- A bed for the cable chain that lies along the top of a moving beam, 1,400 mm long.
- Datum: mid-length of the beam, on its top; y runs back from the ball screw's axis.
- Beam top: flat from y -10 to 80, a 6 mm wall that may be tapped.
- Sensors stand on the beam up to y 1, and a trip pin passes above them up to y 2.
- Chain: 70 mm wide, 35 high, centred on y 83. Its fixed end has M4 holes at x 692, y 68 and 98.
- Chain and cables: take 3 kg per metre.
- The beam stops across the chain's length at about 15 m/s².
- Indoors, with the chain sliding on it. Forty needed a year.

The chain reaches y 118 but the beam ends at y 80, so the bed has to overhang. A 1.5 mm sheet of DC01 from y 5 to 123 does this, and its front edge keeps 3 mm from the trip pin.

When the beam stops on a backward move, the chain is thrown to the rear at about one and a half times its weight. A 22 mm lip along the rear edge holds it in, with 3.5 mm of play beside it. The lip also stiffens the overhang along all 1,400 mm, for one fold.

A stop on a forward move throws the chain to the front just as hard. With a rear lip alone it could slide 29 mm, up to the screw heads. Four front lips, 22 mm high and 286 mm long, leave it 3.5 mm of play there too. They are folded up from the sheet between the screws, so they need no second piece and no larger blank. Between and beyond them, flat ears run forward to the screws; the press brake's die is left open under these.

Five M4 screws, 320 mm apart at y 15, hold the tray ahead of the chain's path. Of the two holes for the chain's fixed end, one lies over the beam and the other over free air, where a nut fits below. Zinc plating suits the sliding chain.

CAD program (build123d, mm):

```python
"""Chain tray."""

import math
from itertools import product as every
from types import SimpleNamespace as Sizes
from build123d import *

UP = (0, 0, 1)
BACK = (0, 1, 0)
FRONT = (0, -1, 0)


def grid(xs, ys, zs):
    """Every point with one of these x, y and z; a single number stands for itself."""
    return [Vector(p) for p in every(*(v if isinstance(v, (tuple, list)) else (v,) for v in (xs, ys, zs)))]


def both(half, middle=0):
    return (middle - half, middle + half)


def row(count, pitch, middle=0):
    return [middle + (k - (count - 1) / 2) * pitch for k in range(count)]


CLEARANCE = {3: 3.4, 4: 4.5, 5: 5.5, 6: 6.6, 8: 9}
SKIN = 1.5
RAIL_15 = Sizes(w=15, h=15, waist=11, pitch=60, m=4, sink=5.3, top=28, gap=4.3, wide=34, long=61.4, steel=39.4, along=26, across=26, deep=5, length=1180, count=20)
RAIL_12 = Sizes(w=12, h=8, waist=10, pitch=25, m=3, sink=4.5, top=13, gap=3, wide=27, long=34.7, steel=21.7, along=15, across=20, deep=3.5, length=220, count=9)
SHAFT_Z = 1026
Y_TOP = 36
BEAM_AT = 415
PLATE = (350, 150, 20)
PLATE_Z = SHAFT_Z + Y_TOP
ANGLE = (200, 30, 90, 10)
X = Sizes(back=60, box=20, web=12, half=50, wall=6, front=-10, rail=RAIL_15, rail_z=22, blocks=32, ends=(-65, 85), face=-22, wing=-12, ear=-31, ear_z=44, ear_x=(-33, 33), ear_m=5, pocket=17, floor=8, sink=6.5,
          cover=38, cover_t=4, d=16, lead=20, nut=32, flange=53, flats=38, circle=42, bearing=(12, 28, 8), far=(12, 28, 8), circlip=None, lock=21, stub=10, stub_l=20, thread=1205,
          body=(-760, 640), rail_x=-22, seat=582, block=25, block_m=6, block_z=30, cap=16, buffer_y=-12, buffer_z=34, flat=0, shim=20)
Z = Sizes(back=36, box=0, web=8, half=44, wall=5, front=-8, rail=RAIL_12, rail_z=18, blocks=18, ends=(-36, 60), face=-15, wing=-10, ear=-23, ear_z=47.5, ear_x=(-16, 18), ear_m=4, pocket=13, floor=7, sink=3,
          cover=31, cover_t=3, d=12, lead=5, nut=24, flange=42, flats=30, circle=32, bearing=(10, 26, 8), far=(8, 22, 7), circlip=0.8, lock=18, stub=8, stub_l=20, thread=246,
          body=(1097, 1357), rail_x=1215, seat=1341, block=24, block_m=5, block_z=28, cap=None, buffer_y=-9.5, buffer_z=29, flat=0.5, shim=19)
for _a in (X, Z):
    _a.floor_y = _a.back - _a.web  # the rails' seat
    _a.rear = _a.back + _a.box  # a closed box behind the web keeps the beam from twisting
    _a.rib = _a.rail_z - _a.rail.w / 2  # half the rib between the seats, which lines up rails, bearing blocks and motor block
    _a.seats = (_a.rib, _a.half - _a.wall - 0.5)
    _a.block_y = _a.floor_y - _a.rail.top  # the top of the guide blocks
    _a.cover_y = _a.face - 2
    _a.inside = _a.half - _a.wall - 1
    _a.length, _a.middle = _a.body[1] - _a.body[0], sum(_a.body) / 2
    _a.block_end = _a.seat + 2 * _a.bearing[2]
    _a.block_sink = _a.block_m + 0.2
    _a.rail_holes = grid(row(_a.rail.count, _a.rail.pitch, _a.rail_x), _a.floor_y, both(_a.rail_z))
    _along = [x + d for x in both(_a.blocks) for d in both(_a.rail.along / 2)]
    _a.outer_holes = grid(_along, _a.face, both(_a.rail_z + _a.rail.across / 2))
    _a.inner_holes = grid(_along, _a.block_y - _a.floor, both(_a.rail_z - _a.rail.across / 2))
    _a.ear_holes = grid(_a.ear_x, _a.ear, both(_a.ear_z))
    _a.nut_holes = grid(0, both(_a.circle / 2 * math.sin(math.radians(30))), both(_a.circle / 2 * math.cos(math.radians(30))))
    _a.block_holes = grid(-_a.block / 2, _a.floor_y, both(_a.block_z))
    _a.buffers = grid(0, _a.buffer_y, both(_a.buffer_z))
BEAM_Z = PLATE_Z + 2 * PLATE[2] + X.half
BEAM_BACK = BEAM_AT + PLATE[1] / 2 - ANGLE[1]
X_FRAME = Pos(0, BEAM_BACK - X.rear, BEAM_Z)
TRAY_HOLES, TRAY_Y, TRAY_LIP = grid(row(5, 320, X.middle), 15, X.half), (5, 123), 22
TRAY_FRONT, TRAY_EAR = 43, 30  # y of the front lips' outer face; width of the flat ears between them
X_CHAIN = Pos(620, BEAM_BACK + 3, BEAM_Z + X.half + SKIN)
CHAIN_FEET = grid(12, both(15), 0)
HOLES = []  # every hole of the pieces built so far, for their programs


def facing(point, way):
    """A place at the point, with its z along the way."""
    return Location(Plane(origin=point, z_dir=way))


def moved(place, points):
    place = place if isinstance(place, Location) else Pos(place)
    return [(place * Pos(p)).position for p in points]


def block(xs, ys, zs, mode=Mode.ADD):
    """A box between these x, y and z."""
    with Locations(tuple(sum(v) / 2 for v in (xs, ys, zs))):
        Box(*(abs(v[1] - v[0]) for v in (xs, ys, zs)), mode=mode)


def turned(*outline):
    """The solid that an outline of (radius, z) makes about z."""
    return Solid.revolve(Face(Wire.make_polygon([(r, 0, z) for r, z in outline])), 360, Axis.Z)


def holes(kind, points, way, outline, **sizes):
    """Holes of one outline (radius, depth), sunk into a face that looks along the way."""
    with Locations(*[facing(p, way) for p in points]):
        add(turned((0, 0), *[(r, -z) for r, z in outline], *([(0, -outline[-1][1])] if outline[-1][0] else [])), mode=Mode.SUBTRACT)
    HOLES.extend(Sizes(kind=kind, at=Vector(p), way=Vector(way), **sizes) for p in points)


def drilled(points, way, d, depth, through=True):
    holes("drilled", points, way, [(d / 2, 0), (d / 2, depth)], d=d, depth=depth, through=through)


def cleared(points, way, m, depth):
    drilled(points, way, CLEARANCE[m], depth)


def folded(points, t=SKIN):
    """The section of a sheet that is folded one way; the points run anticlockwise round its outside."""
    points = [Vector(p) for p in points]
    normals = [(b - a).normalized().rotate(Axis.Z, 90) for a, b in zip(points, points[1:])]
    inside = [p + (m + n) * t / (1 + m.dot(n)) for p, m, n in zip(points, [normals[0], *normals], [*normals, normals[-1]])]
    with BuildSketch() as section:
        with BuildLine():
            FilletPolyline(*points, radius=2 * t)
            FilletPolyline(*inside, radius=t)
            Line(points[0], inside[0])
            Line(points[-1], inside[-1])
        make_face()
    return section.sketch


def flange(start, end, out, up, length, t=SKIN, relief=1.2):
    """Folds an edge of the sheet, whose outer corner runs from start to end; each end has a relief of so many thicknesses."""
    start, end, out, up = Vector(start), Vector(end), Vector(out), Vector(up)
    along, span = out.cross(up), (end - start).length
    plane = Plane(origin=start if (end - start).dot(along) > 0 else end, x_dir=out, z_dir=along)
    with Locations(plane):
        block((-2 * t, 0), (0, t), (0, span), Mode.SUBTRACT)
        for ends in ((-relief * t, 0), (span, span + relief * t)):
            block((-3 * t, 0), (0, t), ends, Mode.SUBTRACT)
    extrude(plane * folded([(-3 * t, 0), (0, 0), (0, length)], t), amount=span, dir=along)


half = X.length / 2
with BuildPart() as tray:
    block(both(half), TRAY_Y, (0, SKIN))
    flange((-half, TRAY_Y[1], 0), (half, TRAY_Y[1], 0), BACK, UP, TRAY_LIP)
    for a, b in zip(TRAY_HOLES, TRAY_HOLES[1:]):  # a front lip between each two screws, which keep their flat ears
        gap = (a.X - X.middle + TRAY_EAR / 2, b.X - X.middle - TRAY_EAR / 2)
        block(gap, (TRAY_Y[0], TRAY_FRONT), (0, SKIN), Mode.SUBTRACT)
        flange((gap[0] + 1.2 * SKIN, TRAY_FRONT, 0), (gap[1] - 1.2 * SKIN, TRAY_FRONT, 0), FRONT, UP, TRAY_LIP)
    cleared(moved((-X.middle, 0, SKIN - X.half), TRAY_HOLES), UP, 4, SKIN)
    cleared(moved(Pos(-X.middle, 0, -X.half) * X_FRAME.inverse() * X_CHAIN, CHAIN_FEET), UP, 4, SKIN)

result = tray.part
```
